The engine's oil sump hangs below the deck of our crawler, and stones and stubble can reach it. Please design the shield under it.

Two upright skid plates run fore and aft, with 914 mm between their inner faces. Your part joins them. Measure from the midpoint between the skids, 175 mm behind their front edges. The skids are deep enough for it over 175 mm ahead of and 185 mm behind that point.

The drain plug, 28 mm across, is 55 mm ahead of the point and 117 mm toward the right-hand skid. Its lower end should stay 25 mm clear of the shield, and the oil must drain with the shield in place. Allow for a 1 kN push from a stone at mid-span. One per machine, 100 a year.

This is a flat 320 x 914 mm plate that fits between the skids and is welded to both, so it also ties them together.

With welded ends, 1 kN at mid-span gives a bending moment of 1,000 x 914 / 8 = 114 N m. In 5 mm plate that is 86 MPa, and the plate gives way by about 6 mm, well short of the plug. S235 is enough, and it welds readily.

A 110 mm hole lies right under the drain plug. It passes a socket and lets the oil fall clear into a pan. Beside the hole 210 mm of plate width remains, and the moment there is about half of that at mid-span, so the stress stays at 64 MPa.

The piece is laser cut in one pass, with no folds. The skids' depth already stiffens its two ends.

The model, in build123d:

```python
"""Sump guard."""

from build123d import *

CAP_T = 6
DECK_T = 5
SKID = [(1420, 720), (1420, 560, 15), (1630, 560, 20), (1695, 510, 20), (1815, 600, 10), (1815, 640), (1778, 640), (1778, 720)]
SKID_YS = (-900, 20)
ENGINE_X = 1540
ENGINE_Y = 220
SUMP_Y = -540
CUT = Mode.SUBTRACT


def holes(d, *points):
    """Round holes in the open sketch."""
    with Locations(*points):
        Circle(d / 2, mode=CUT)


GUARD_AT = (SKID[0][0] + 175, (SKID_YS[0] + CAP_T + SKID_YS[1]) / 2)

with BuildPart() as part:
    with BuildSketch():
        Rectangle(320, SKID_YS[1] - SKID_YS[0] - CAP_T)
        holes(110, (ENGINE_X - GUARD_AT[0], ENGINE_Y + SUMP_Y - GUARD_AT[1]))  # under the oil drain plug
    extrude(amount=DECK_T)

result = part.part
```
